This pinion carries the torque of a robot's wrist-bend motor to the first gear of its drive. Take the motor's flange as the datum and measure along the shaft.

- The motor's shaft is 19 mm in diameter, with a shoulder at 12 mm, its end at 51 mm, a 6 × 6 × 28 mm key and an M6 thread in the end.
- The driven gear has 44 teeth of module 2, pressure angle 20°. Its axis is parallel, 68 mm away, and its teeth lie from 36 to 48 mm.
- On that same axis another gear, 82 mm over its tips, turns independently from 12 to 24 mm. The motor is pushed in past it with the pinion already fitted, at any angle of that gear.
- Peak torque 11 N·m, up to 3,720 rpm, both ways.
- Greased, closed gearbox.
- Make 1,000 a year.

68 mm at module 2 gives 68 teeth in the pair, so this one has 24. The tip radius is 26 mm. Beside the other gear's 41 mm that makes 67, so the pinion slides past with 1 mm to spare.

The teeth are 16 mm wide, from 36 to 52 mm. They start level with the 12 mm mate and run 4 mm past its far end, so there is room for setting errors on that side only. A mate that sits 0.5 mm nearer the motor loses 4% of its contact width, which this light load allows. Behind the teeth a 34 mm hub reaches back to the motor's shoulder. It runs 10 mm clear of the neighbouring gear.

The pinion ends 1 mm past the shaft. A washer and screw therefore clamp it against the shoulder instead of bottoming on the shaft. The keyway runs through all 40 mm, so it can be broached in one stroke, and leaves 4.7 mm of hub over it.

The tooth force is only 11 / 0.024 = 460 N. Case-hardened 16MnCr5 is chosen for wear; it is turned, hobbed, hardened and ground.

CAD program (build123d, mm):

```python
"""Wrist pinion. z = 0 is its toothed end, 52 mm from the motor's flange; z runs back toward the motor."""

import math
from typing import NamedTuple
from build123d import *

X = Vector(1, 0, 0)
Z = Vector(0, 0, 1)


def polar(r, angle):
    return r * math.cos(math.radians(angle)), r * math.sin(math.radians(angle))


class Gear(NamedTuple):
    """Spur teeth between two heights, the first tooth on +x."""
    module: float
    teeth: int
    start: float
    end: float

    @property
    def tip(self):
        return self.module * (self.teeth / 2 + 1)


class Key(NamedTuple):
    """DIN 6885 A parallel key; sunk: depth of its seat in the shaft; room: over it in the hub."""
    width: float
    height: float
    length: float
    sunk: float
    room: float = 0.3


class Motor(NamedTuple):
    """Outside sizes of a servomotor; its shaft points along +z from the flange's face. box: from there back to the terminal box, if it has one;
    brake: the length of its round brake housing, if that shows."""
    square: float
    flange: float
    pilot: float
    circle: float
    body: float
    cap: float
    shaft: float
    shoulder: float
    reach: float
    key: Key
    tap: int
    box: float = 0
    brake: float = 0


def oblong(x0, y0, x1, y1, r=0):
    return [(x0, y0, r), (x1, y0, r), (x1, y1, r), (x0, y1, r)]


LEAD_IN = 0.5
THINNED = {0.5: 0.02, 1: 0.06, 1.5: 0.06, 2: 0.075, 2.5: 0.025}
WRIST_MOTOR = Motor(130, 12, 110, 145, 118, 30, 19, 12, 51, Key(6, 6, 28, 3.5), 6)
WRIST_PINION = Gear(2, 24, 0, 16)
TWIST_PINION = Gear(2, 29, 0, 16)
MITRE_MODULE = 2.5


def outline(corners):
    """A flat face through corners (x, y) or (x, y, radius)."""
    ends = []
    for before, corner, after in zip([corners[-1], *corners], corners, [*corners[1:], corners[0]]):
        at, r = Vector(*corner[:2]), corner[2] if len(corner) > 2 else 0
        u, v = (Vector(*before[:2]) - at).normalized(), (Vector(*after[:2]) - at).normalized()
        half = math.radians(u.get_angle(v)) / 2
        ends.append((at + u * r / math.tan(half), at + (u + v).normalized() * (r / math.sin(half) - r), at + v * r / math.tan(half)) if r else (at,))
    edges = []
    for here, there in zip(ends, [*ends[1:], ends[0]]):
        if len(here) > 1:
            edges.append(Edge.make_three_point_arc(*here))
        if (there[0] - here[-1]).length > 1e-4:
            edges.append(Edge.make_line(here[-1], there[0]))
    face = Face(Wire(edges))
    return face if face.normal_at().Z > 0 else outline(corners[::-1])


def spun(profile, plane=Plane.XY):
    """A profile of (radius, height[, fillet]) turned about the plane's normal."""
    return Solid.revolve(plane * (Plane.XZ * outline(profile)), 360, Axis(plane.origin, plane.z_dir))


def rod(d, start, end, plane=Plane.XY):
    return Solid.make_cylinder(d / 2, end - start, plane.offset(start))


def prism(corners, start, end, plane=Plane.XY):
    return Solid.extrude(plane.offset(start) * outline(corners), plane.z_dir * (end - start))


def broken(profile, size=LEAD_IN):
    """A turned profile, listed anticlockwise, with its square outside corners chamfered."""
    out = []
    for before, at, after in zip([profile[-1], *profile], profile, [*profile[1:], profile[0]]):
        u, v = Vector(*at) - Vector(*before), Vector(*after) - Vector(*at)
        if at[0] and u.normalized().cross(v.normalized()).Z > 0.999 and min(u.length, v.length) > 2.5 * size:
            out += [(round(p.X, 4), round(p.Y, 4)) for p in (Vector(*at) - u.normalized() * size, Vector(*at) + v.normalized() * size)]
        else:
            out.append(at)
    return out


def drill(*groups):
    """Cuts groups of holes in the piece being built."""
    for h in groups:
        r, core = h.d / 2, h.core / 2
        mouth = [(0, h.sink[1]), (h.sink[0] / 2, h.sink[1]), (h.sink[0] / 2, 0)] if h.sink else [(0, 0)]
        step = [(core, -h.depth), (core, -h.drilled)] if core < r else []
        floor = [(0, -h.depth)] if h.through else [*step, (0, -h.drilled - core / math.tan(math.radians(h.point / 2)))]
        cutter = spun([*mouth, (r, 0), (r, -h.depth), *floor])
        add([h.face.location * Pos(u, v) * cutter for u, v in h.spots], mode=Mode.SUBTRACT)


def half_tooth(module, teeth, r):
    """Half the angle, in radians, that a 20 degree involute tooth covers at radius r."""
    pitch = module * teeth / 2
    involute = lambda radius: math.tan(a := math.acos(min(1, pitch * math.cos(math.radians(20)) / radius))) - a
    return (math.pi / 2 - THINNED[module] / module) / teeth + involute(pitch) - involute(r)


def cut_teeth(gear):
    """Cuts spur teeth in the blank being built."""
    root = gear.tip - 2.25 * gear.module
    low = max(root, gear.module * gear.teeth / 2 * math.cos(math.radians(20)))
    radii = [low + (gear.tip - low) * f for f in (0, 0.12, 0.36, 0.66, 1)]
    at = lambda k, side, r: (*polar(r, 360 * k / gear.teeth + side * math.degrees(half_tooth(gear.module, gear.teeth, r))), gear.start)
    gaps = []
    for k in range(gear.teeth):
        left, right = [at(k, 1, r) for r in radii], [at(k + 1, -1, r) for r in radii]
        beyond = at(k + 0.5, 0, gear.tip + gear.module)
        edges = [Edge.make_spline(left), Edge.make_spline(right), Edge.make_line(left[-1], beyond), Edge.make_line(beyond, right[-1]),
                 Edge.make_three_point_arc(at(k, 1, root), at(k + 0.5, 0, root), at(k + 1, -1, root))]
        if low > root:
            edges += [Edge.make_line(at(k, 1, root), left[0]), Edge.make_line(at(k + 1, -1, root), right[0])]
        gaps.append(Solid.extrude(Face(Wire(edges)), Z * (gear.end - gear.start)))
    add(gaps, mode=Mode.SUBTRACT)


def hub_flanks(hub):
    """Three points on each flank in a splined bore, anticlockwise round it."""
    half = lambda r: math.degrees(half_tooth(hub.module, hub.teeth, r) + THINNED[hub.module] / hub.module / hub.teeth)
    radii = [hub.tip + rise * hub.module for rise in (-1.9, -1, 0.25)]
    return [[polar(r, 360 * k / hub.teeth - sense * half(r)) for r in radii[::sense]] for k in range(hub.teeth) for sense in (1, -1)]


def cut_hub(hub):
    """Cuts splines in the bore of the piece being built."""
    flanks = hub_flanks(hub)
    edges = [edge for flank, after in zip(flanks, [*flanks[1:], flanks[0]]) for edge in (Edge.make_three_point_arc(*flank), Edge.make_line(flank[-1], after[0]))]
    add(Solid.extrude(Pos(0, 0, hub.start) * Face(Wire(edges)), Z * (hub.end - hub.start)), mode=Mode.SUBTRACT)


def mitre_flank(teeth, count):
    """Points, at the heel, of one involute flank of the tooth gap that lies on +x: from over the tip down to the root."""
    pitch = MITRE_MODULE * teeth / 2
    cone, virtual, flank = pitch * math.sqrt(2), teeth * math.sqrt(2), []
    for k in range(count):
        r = cone + 1.25 * (1 - 2 * k / (count - 1)) * MITRE_MODULE
        angle = math.pi / virtual - half_tooth(MITRE_MODULE, virtual, r)
        flank.append(Vector(pitch, r * math.sin(angle), pitch) + Vector(1, 0, -1).normalized() * (r * math.cos(angle) - cone))
    return flank


def cut_mitre_teeth(teeth):
    """Cuts straight bevel teeth in the blank being built, the first tooth on +x."""
    sections = []
    for share in (0.55, 1.04):
        left, right = ([Vector(p.X, k * p.Y, p.Z) * share for p in mitre_flank(teeth, 9)] for k in (1, -1))
        sections.append(Wire([Edge.make_spline(left), Edge.make_line(left[-1], right[-1]), Edge.make_spline(right[::-1]), Edge.make_line(right[0], left[0])]))
    gap = Solid.make_loft(sections, True)
    add([Rot(0, 0, 360 * (k + 0.5) / teeth) * gap for k in range(teeth)], mode=Mode.SUBTRACT)


def keyway_top(key, d):
    return d / 2 - key.sunk + key.height + key.room


def cut_keyway(key, d, start, end):
    add(prism(oblong(0, -key.width / 2, keyway_top(key, d), key.width / 2), start, end), mode=Mode.SUBTRACT)


def key_seat(key, d, z):
    """The floor of a key's seat on the +x side of a shaft."""
    return Plane((d / 2 - key.sunk, 0, z), Z, X)


def key_solid(key, plane=Plane.XY):
    return prism(oblong(-key.length / 2, -key.width / 2, key.length / 2, key.width / 2, key.width / 2), 0, key.height, plane)


def turned(profile, holes=(), gears=(), mitre=None, keyway=None, seats=(), groove=None, hub=None, necks=()):
    """A piece of revolution with its holes, teeth, keyway (key, bore, from, to), key seats (key, shaft, height), the splines of its hub,
    and a groove in its bore or necks round it (diameter, from, to)."""
    with BuildPart() as piece:
        revolve(Plane.XZ * outline(profile), Axis.Z)
        drill(*holes)
        for gear in gears:
            cut_teeth(gear)
        if mitre:
            cut_mitre_teeth(mitre[0])
        if groove:
            add(rod(*groove), mode=Mode.SUBTRACT)
        if keyway:
            cut_keyway(*keyway)
        if hub:
            cut_hub(hub)
        for d, *span in necks:
            add(rod(d + 6, *span) - rod(d, *span), mode=Mode.SUBTRACT)
        for key, d, z in seats:
            add(key_solid(key, key_seat(key, d, z)), mode=Mode.SUBTRACT)
    return piece.part


def rim(gear):
    return [(gear.tip, gear.start), (gear.tip, gear.end)]


B_PINION, T_PINION = (dict(profile=broken([(9.5, 0), *rim(gear), (17, gear.end), (17, 40), (9.5, 40)]), gears=[gear], keyway=(WRIST_MOTOR.key, 19, 0, 40)) for gear in (WRIST_PINION, TWIST_PINION))

result = turned(**B_PINION)
```
